- Function: passes a cam's movement down through a sealed wall to a small pilot valve.
- Datum: the cam's face, distances measured downward.
- Cam: a greased plastic ring with a ramp of about 35°. The rod follows it through 2.2 mm.
- Guides: 2.2 mm holes at 0.6 to 3.4 mm and 5.4 to 6.6 mm, with a 2 × 1.5 mm O-ring between them.
- Pilot valve: a plastic head is moulded round the lower end. At full stroke its spring seat is 32 mm down, and it supports the rod from below round a 1.8 mm hole.
- The rod runs through a vent 2.8 mm across at its narrowest, which must pass far more water than a 0.8 mm bleed hole.
- Thrust up to 11.3 N, at 8 bar.
- Always wet. 200,000 a year.

Because it slides in an O-ring and stands in water, the rod is stainless steel, headed from wire and tumbled smooth. The O-ring sets its diameter at 2 mm. That leaves 3.0 mm² in the vent, about six times the bleed hole.

With a friction of 0.1, the ramp turns 11.3 N of thrust into about 10 N sideways. With the tip standing 2.8 mm out of its guide, this bends the rod to 35 MPa, which is little for steel. The tip is a full hemisphere, so it rides the ramp without digging in.

The lower end is upset to a head 3.2 mm across and 1 mm thick. A plain end would bear on the plastic only on a ring 0.1 mm wide, at nearly 20 MPa; the head brings that down to about 2 MPa and locks the rod in the moulding. One blow forms head and tip together.

The model, in FreeCAD:

```python
"""Push rod."""

import FreeCAD as App
import Part
from FreeCAD import Vector

ROD_D = 2
ROD_L = 32
ROD_HEAD_D = 3.2
ROD_HEAD_T = 1

# Origin: its headed end; the round tip runs on the cam
head = Part.makeCylinder(ROD_HEAD_D / 2, ROD_HEAD_T)
shank = Part.makeCylinder(ROD_D / 2, ROD_L - ROD_D / 2)
tip = Part.makeSphere(
    ROD_D / 2, Vector(0, 0, ROD_L - ROD_D / 2), Vector(0, 0, 1), 0, 90, 360
)
rod = head.multiFuse([shank, tip]).removeSplitter()

result = rod
Part.show(result)
```
